- Inner and rear walls of the left upright in a lift frame; the upright carries one hitch hook at its foot.
- Datum: centre line; y from the frame's front face; height from the ground.
- Arm plate: inner face 440 off centre, 6 thick. It forms the outer wall.
- Front plate: back face at y 6, from height 325 up, with its inner edge 355 off centre.
- Lower beam: 20 thick from y 0, height 175 to 325, running past the upright.
- Upper cross beam: underside at 745. Its lower rear edge, at y 110, is a bend of outer radius 20. A spanner slot in the underside, for a union 250 off centre, runs from 190 to 370 off centre and from y 20 to 66.
- Hook load at height 222: up to 12.7 kN rearward, plus half of a 600 kg head. Together they bend the upright by 8.5 kN·m at its top.
- Mud, stumps and branches. 25 a year.

The arm plate and front plate already give two sides of a box, so this piece supplies the other two as one bent angle. It is 6 mm S355, laser cut, with a single 90° bend. Its inner wall is 570 high, from the foot of the lower beam to the underside of the upper one; its rear wall is 575.5.

The finished upright is 91 wide and 110 deep. Its section modulus is about 71,000 mm³, so 8.5 kN·m gives 120 MPa at the top, a third of the steel's yield. That holds only for a box joined all round at its top.

The upper beam's rear edge is rounded, so a rear wall that stopped at 745 would end 6 to 20 mm short of it. This one rises 5.5 mm further, to height 750.5, and slopes down to 745 round its own bend. Its inner edge stays within 0.6 mm of the beam's curve, and weld fills the groove left outside.

The beam's slot leaves 46 mm of the inner wall's top edge with nothing to weld to, and this piece can't cure that. The upper beam's designer is asked to move the slot 75 mm toward the centre, to 115 to 295, which still leaves the union in reach. This goes for the left beam only. The right one is the same piece, not mirrored, so its slot already lies at 115 to 295; moved in both, it would open over the right upright's inner wall. The left beam must therefore be made as the right one's mirror image, from the same blank bent the other way. Until it is, the 120 MPa doesn't hold, and this upright must not be welded in.

The lower beam is thicker than the front plate, so the inner wall is cut back to y 20 over the bottom 150 mm. The wall then butts against the back of both plates and can be welded along its whole height.

CAD program (build123d, mm):

```python
"""Left post."""

from build123d import *

PLATE = 6
BEND_R = {2: 3, 3: 4, 4: 5, 6: 14}
ARM_IN = 440
POST_IN = 355
POST_DEEP = 110
BEAM_LOW, BEAM_HIGH, BEAM_T, WINDOW_TOP = 175, 325, 20, 745
REAR_RISE = 5.5  # the rear wall goes so much higher, to meet the upper beam's rounded edge
CUT = Mode.SUBTRACT


def Outline(*corners, mode=Mode.ADD):
    """A polygon through corners (u, v), or (u, v, radius) where the corner is rounded."""
    face = Face(Wire.make_polygon([c[:2] for c in corners]))
    for u, v, radius in (c for c in corners if len(c) == 3):
        face = face.fillet_2d(radius, [face.vertices().sort_by_distance((u, v, 0))[0]])
    add(face if face.normal_at().Z > 0 else -face, mode=mode)


def Strip(t, *points, mode=Mode.ADD):
    """The section of a bent sheet: one face runs through the points, and the metal lies to its left."""
    points = [Vector(*p) for p in points]
    lefts = [Vector(a.Y - b.Y, b.X - a.X).normalized() for a, b in zip(points, points[1:])]
    near, far = [], []
    for p, before, after in zip(points, lefts[:1] + lefts, lefts + lefts[-1:]):
        q, turn = p + (before + after) * (t / (1 + before.dot(after))), before.cross(after).Z
        radii = [(BEND_R[t] + t * (turn > 0),), (BEND_R[t] + t * (turn < 0),)] if abs(turn) > 1e-6 else [(), ()]
        near.append((p.X, p.Y, *radii[0]))
        far.append((q.X, q.Y, *radii[1]))
    Outline(*near, *far[::-1], mode=mode)


def grid(us, vs):
    return [(u, v) for u in us for v in vs]


def corners(size, centre=(0, 0)):
    """The corners of a rectangular pattern."""
    return sorted({(centre[0] + u, centre[1] + v) for u, v in grid(pair(size[0] / 2), pair(size[1] / 2))})


def pair(u):
    return (-u, u)


with BuildPart() as post:
    with BuildSketch(Plane.XY.offset(BEAM_LOW)):
        Strip(PLATE, (ARM_IN, POST_DEEP), (POST_IN, POST_DEEP), (POST_IN, PLATE))
    extrude(amount=WINDOW_TOP + REAR_RISE - BEAM_LOW)
    r = BEND_R[PLATE] + PLATE
    with BuildSketch(Plane((POST_IN + r, POST_DEEP - r, WINDOW_TOP), (1, 1, 0), (1, -1, 0))):  # seen along the middle of the bend
        Outline((-POST_DEEP, 0), (-6, 0), (24, 2 * REAR_RISE), (-POST_DEEP, 2 * REAR_RISE))  # the slope keeps just under the beam's curve
    extrude(amount=POST_DEEP, both=True, mode=CUT)
    with BuildSketch(Plane.YZ.offset(POST_IN)):
        Outline((0, BEAM_LOW), (BEAM_T, BEAM_LOW), (BEAM_T, BEAM_HIGH), (0, BEAM_HIGH))
    extrude(amount=PLATE, mode=CUT)

result = post.part
```
